Four identical wheels carry a pool robot's two rubber tracks; the front ones also take the drive. Datum: inner face, z outward, mm.

- Belt: inner face at radius 78, neutral line 79.25. Cogs 2.8 high and 4.6 wide, pitch 7.21, from z 0 to 38; guide lugs 7.5 high from there to 42.5.
- Axle: fixed plastic sleeve, 26.0 diameter at z 0, 25.4 at 31.7. Its flange ends at z 1.2; a retaining disc starts at z 32.
- Drive: a 22-tooth gear 43.5 from the axle and a 24-tooth gear at 42, module 1.5, 20°, z 0.8 to 8.8, inside the wheel. A fixed plate covers radius 30.5 to 52.5, its screw heads reaching z 14.6.
- A cover sits at z 42.6, where its lip reaches out to radius 77.8; its two spring catches, at radius 67.9, hook behind z 34.2.
- Torque 1.4 N m, peak 3.5, 20 rpm; 50 N radial.
- Chlorinated water, no grease; it must drain.
- 80,000 a year.

Gear teeth and a bearing running wet without grease suggest acetal. At 80,000 a year one mould for all four wheels is worth an unused ring gear in the rear ones.

The gears' centres fix the ring: 22 + 2 x 43.5 / 1.5 = 80 teeth. Outside, 2π x 79.25 / 7.21 gives 69 teeth, 37.5 mm wide, so the track's lugs pass their ends and guide it: the teeth stop it inward, the cover's lip outward. If one tooth took the whole peak pull of 44 N, it would see about 11 MPa at its 2 mm root.

The 2.5 mm web is dished out to z 16.2, which clears the screw heads by 1.6 mm. Ten ribs stiffen it. Ten 14 mm holes drain it, but only down to radius 50: alone, they would leave a pool about 18 mm deep between web and cover, some 30 ml, which could only seep out past the cover. So the web also has ten slots, 3 x 15 mm, along radius 66 between the ribs; they open into the gap between ring gear and rim, which lets the water out at the inner face. At worst, with a rib at the bottom, a puddle just under 2 mm deep stays, about 1 ml. The slots leave 26 mm of web at each rib to carry the rim.

The hub runs from z 1.5 to 31.7, with 0.3 mm of play at each end. Its bore has the sleeve's taper. A low bead inside the rim holds the cover, and strips off the core.

The part in CadQuery (millimetres):

```python
"""Wheel."""

import math
import cadquery as cq

WALL = 2.5
TRACK_Y = 162
BELT_R = 80.5
BELT_T = 2.5
LUG_H = 7.5
WHEEL_TEETH = 69
LUG_FROM = 38
WHEEL_W, WHEEL_RIM_R, WHEEL_WEB_Z, WHEEL_DISH_Z, WHEEL_BEAD_Z = 42.6, 67.8, 10.2, 16.2, 35
AXLE_END = 194
SLEEVE_D = 26
AXLE_TAPER = 0.3
WHEEL_HUB_Z, WHEEL_TEETH_W = AXLE_END - TRACK_Y - 0.3, LUG_FROM - 0.5
MODULE, GEAR_W, BACKLASH = 1.5, 8, 0.3
RING_TEETH = 80


def polar(r, angle):
    return r * math.cos(math.radians(angle)), r * math.sin(math.radians(angle))


TUB_Y = 160.5


def spun(*points):
    """An outline (r, z) revolved about Z."""
    return cq.Workplane("XZ").polyline(points).close().revolve(360, (0, 0), (0, 1))


def tray(x0, x1, y0, y1, z0, z1, draft=0):
    """A rectangle at z0, narrowing toward z1."""
    return (
        cq.Workplane("XY", origin=((x0 + x1) / 2, (y0 + y1) / 2, z0))
        .rect(x1 - x0, y1 - y0)
        .extrude(z1 - z0, taper=draft)
    )


def tapered(*levels):
    """Straight walls between polygons, each given as (z, corners)."""
    wires = [cq.Wire.makePolygon([cq.Vector(x, y, z) for x, y in corners], close=True) for z, corners in levels]
    return cq.Workplane(obj=cq.Solid.makeLoft(wires, True))


def gear_outline(teeth, tip=1.0, root=1.25, play=BACKLASH / 2):
    """20 degree involute teeth, the first on +X."""
    pitch_r, pressure = MODULE * teeth / 2, math.radians(20)
    base_r, tip_r, root_r = pitch_r * math.cos(pressure), pitch_r + tip * MODULE, pitch_r - root * MODULE
    involute = lambda r: math.tan(a := math.acos(min(base_r / r, 1))) - a
    half = lambda r: math.degrees((math.pi * MODULE / 2 - play) / (2 * pitch_r) + involute(pitch_r) - involute(r))
    radii = (root_r, pitch_r, tip_r)
    outline = cq.Workplane("XY").moveTo(*polar(root_r, -half(root_r)))
    for k in range(teeth):
        rise, fall, after = (
            [polar(r, 360 * n / teeth + way * half(r)) for r in radii] for n, way in ((k, -1), (k, 1), (k + 1, -1))
        )
        outline = (
            outline.threePointArc(rise[1], rise[2])
            .lineTo(*fall[2])
            .threePointArc(fall[1], fall[0])
            .lineTo(*after[0])
        )
    return outline.close()


def wheel_teeth(less):
    tip, root = BELT_R - BELT_T + 0.1 - less, BELT_R - BELT_T - LUG_H - 0.2 - less
    corners = ((root, less - 1), (tip, less - 0.8), (tip, 0.8 - less), (root, 1 - less))
    return [polar(r, 360 * k / WHEEL_TEETH + math.degrees(w / r)) for k in range(WHEEL_TEETH) for r, w in corners]


def wheel_web(up):
    """The web's inner face, or a face so far over it: dished to clear the gear plate."""
    return [(0, WHEEL_DISH_Z + up), (53 + up / 2, WHEEL_DISH_Z + up), (58.3 + up / 2, WHEEL_WEB_Z + up)]


def sleeve_r(y):
    """The sleeve's radius at y, measured from the robot's middle (the wheel's z 0 is at TRACK_Y); the wheel's bore tapers with it."""
    return SLEEVE_D / 2 - AXLE_TAPER * (y - TUB_Y) / (AXLE_END - TUB_Y)


web, top, dish, r, bead, hub = WHEEL_WEB_Z, WHEEL_WEB_Z + WALL, WHEEL_DISH_Z, WHEEL_RIM_R, WHEEL_BEAD_Z, SLEEVE_D / 2 + 2.6
ring_r, rim_r = MODULE * (RING_TEETH / 2 + 1.25) + 2.4, BELT_R - BELT_T - LUG_H - 0.45
bore = lambda z: (sleeve_r(TRACK_Y + z) + 0.12, z)

wheel = tapered((0, wheel_teeth(0.18)), (WHEEL_TEETH_W / 2, wheel_teeth(0)), (WHEEL_TEETH_W, wheel_teeth(0.18)))
# plain under the track's lugs
wheel = wheel.union(spun((0, WHEEL_TEETH_W), (rim_r, WHEEL_TEETH_W), (rim_r - 0.05, WHEEL_W), (0, WHEEL_W)))
# with the bead that holds the cover
wheel = wheel.cut(
    spun(*wheel_web(WALL), (r - 0.1, top), (r + 0.15, bead - 0.8), (r - 0.42, bead), (r - 0.42, bead + 0.4),
         (r + 0.05, bead + 2.5), (r + 0.12, WHEEL_W + 1), (0, WHEEL_W + 1))
)

# ribs
rib = tray(hub - 1, r + 1, -0.85, 0.85, top - 0.5, dish + 10, draft=0.6)
for k in range(10):
    wheel = wheel.union(rib.rotate((0, 0, 0), (0, 0, 1), 36 * k))
wheel = wheel.cut(spun((0, -1), (r + 0.2, -1), (r, web), *wheel_web(0)[::-1]))

# ring gear
ring = (
    cq.Workplane("XY")
    .circle(ring_r)
    .extrude(GEAR_W)
    .cut(gear_outline(RING_TEETH, 1.25, 0.88, -BACKLASH / 2).extrude(GEAR_W))
)
wheel = wheel.union(ring.translate((0, 0, web - GEAR_W)))

# drain holes
wheel = wheel.cut(cq.Workplane("XY").polarArray(43, 18, 360, 10).circle(7).extrude(dish + WALL + 0.5))

# slots that drain the rim into the gap round the ring gear
slot = spun((r - 3.3, web - 1), (r - 0.3, web - 1), (r - 0.3, top + 1), (r - 3.3, top + 1)).intersect(
    tray(r - 8, r + 5, -7.5, 7.5, web - 2, top + 2)
)
for k in range(10):
    wheel = wheel.cut(slot.rotate((0, 0, 0), (0, 0, 1), 18 + 36 * k))

# hub and its bore
wheel = wheel.union(
    spun((0, 1.5), (hub, 1.5), (hub + 0.15, dish), (hub + 0.15, dish + WALL), (hub - 0.2, WHEEL_HUB_Z), (0, WHEEL_HUB_Z))
)
wheel = wheel.cut(spun((0, 0), (hub - 0.5, 0), bore(2), bore(WHEEL_HUB_Z), (0, WHEEL_HUB_Z)))

result = wheel
```
